In a four-mesh servo gearbox, this wheel takes the drive from one axis and hands it to a pinion fixed higher up on its own axis. Heights are from the gear deck.
- Driven by a 10-tooth pinion, module 0.3, 20°, shift +0.4, at 9.15 mm centres, toothed from 1.4 to 3.8. Ratio 5.1.
- On its own axis stands a fixed hood, 7.4 mm across up to 3.4, then a 4 mm boss up to 5.8.
- Its output pinion starts at 5.9, with 10 stub teeth 4.06 across and 2.0 long to be gripped.
- Another wheel ends at 1.4 below it. A 7.45 mm pinion at 9.15 mm centres starts at 3.9, and a wheel starts at 8.5 above.
- Leave 0.6 to gears above and below, for float.
- 0.16 N m at stall, up to 750 rpm. 200,000 a year.

A flat wheel can't do this, because the hood fills the middle at the height of the driving pinion. So the wheel is a bell: a toothed rim at the bottom and a hollow hub that rises over the hood and grips the output pinion above it.

The rim has 51 teeth, shifted by −0.4 to suit the pinion. It is 1.3 mm wide and starts at 2.0, which leaves 0.6 mm on both sides. The tooth force is 0.16 / 0.00765 = 21 N. On the tip of a single tooth that puts about 190 MPa on its root; half-hard brass yields near 300, so it holds.

The hub is 8.0 mm inside, 0.3 clear of the hood all round, and 9.6 outside, 0.6 clear of the neighbouring pinion. Its top is 2.0 mm thick with a 4.0 mm bore, into which the stub teeth bite by 0.03 per side. A 60° countersink guides them in from above. It is turned from bar in two holdings, then hobbed.

CAD program (build123d, mm):

```python
"""Second wheel, drawn up from the underside of its rim, which is 2.0 above the gear deck.

The heights named _Z count from the servo's bottom, where the deck is at 23.7."""

import math
from build123d import *

WHEEL_2 = (0.3, 51, -0.4, 0.06)
PRESSURE_ANGLE = 20
END_FLOAT = 0.1  # at each thrust face
WHEEL_GAP, OUTPUT_GAP = 0.6, 0.7  # between gears that overlap: 0.3 is left when both have floated toward each other
WHEEL_1_Z = 24.1
WHEEL_1_T = 1.0
WHEEL_2_T = 1.3
OUTPUT_WHEEL_T = 3.8
BELL_D, BELL_BORE, BELL_TOP_T = 9.6, 8.0, 2.0  # hollow hub of the second wheel
WHEEL_2_BORE = 4.0
CHAMFER = 0.3  # length of every lead-in
PRESS_ANGLE = 60  # included angle of the lead-ins of the gears' press fits
PRESS_FLARE = CHAMFER * math.tan(math.radians(PRESS_ANGLE / 2))
WHEEL_2_Z = WHEEL_1_Z + WHEEL_1_T + WHEEL_GAP
PINION_3_Z = WHEEL_2_Z + WHEEL_2_T + WHEEL_GAP
OUTPUT_WHEEL_Z = PINION_3_Z + END_FLOAT
WHEEL_3_Z = OUTPUT_WHEEL_Z + OUTPUT_WHEEL_T + OUTPUT_GAP
BELL_H = WHEEL_3_Z - WHEEL_GAP - WHEEL_2_Z
BELL_DEPTH = BELL_H - BELL_TOP_T
UP = (Align.CENTER, Align.CENTER, Align.MIN)


def level(z):
    return Plane.XY.offset(z)


def polar(r, degrees):
    return r * math.cos(math.radians(degrees)), r * math.sin(math.radians(degrees))


def tip_d(gear):
    module, teeth, shift, _ = gear
    return module * (teeth + 2 + 2 * shift)


def gear_outline(gear, z=0.0):
    """Involute teeth, the first on +X."""
    module, teeth, shift, thinning = gear
    pressure, pitch_r = math.radians(PRESSURE_ANGLE), module * teeth / 2
    base_r, root_r, tip_r = pitch_r * math.cos(pressure), pitch_r - module * (1.25 - shift), tip_d(gear) / 2
    thickness = module * (math.pi / 2 + 2 * shift * math.tan(pressure)) - thinning

    def half_angle(r):
        roll = math.acos(min(base_r / r, 1))
        return math.degrees(thickness / (2 * pitch_r) + math.tan(pressure) - pressure - math.tan(roll) + roll)

    start_r, step = root_r + 0.5 * module, 360 / teeth
    radii = [start_r + (tip_r - start_r) * share for share in (0, 0.15, 0.35, 0.65, 1)]
    with BuildLine() as tooth:  # one tooth and the rounded root after it
        for side in (-1, 1):
            Spline([polar(r, side * half_angle(r)) for r in radii])
        ThreePointArc([polar(tip_r, side * half_angle(tip_r)) for side in (-1, 0, 1)])
        ThreePointArc(polar(start_r, half_angle(start_r)), polar(root_r, step / 2), polar(start_r, step - half_angle(start_r)))
    with BuildSketch(level(z)) as outline:
        make_face([edge.rotate(Axis.Z, k * step) for k in range(teeth) for edge in tooth.edges()])
    return outline.sketch


with BuildPart() as bell:
    extrude(gear_outline(WHEEL_2), WHEEL_2_T)
    Cylinder(BELL_D / 2, BELL_H, align=UP)
    chamfer(bell.edges().group_by(Axis.Z)[-1], CHAMFER)
    with Locations((0, 0, BELL_H)):
        CounterSinkHole(WHEEL_2_BORE / 2, WHEEL_2_BORE / 2 + PRESS_FLARE, counter_sink_angle=PRESS_ANGLE)
    Cylinder(BELL_BORE / 2, BELL_DEPTH, align=UP, mode=Mode.SUBTRACT)

result = bell.part
```
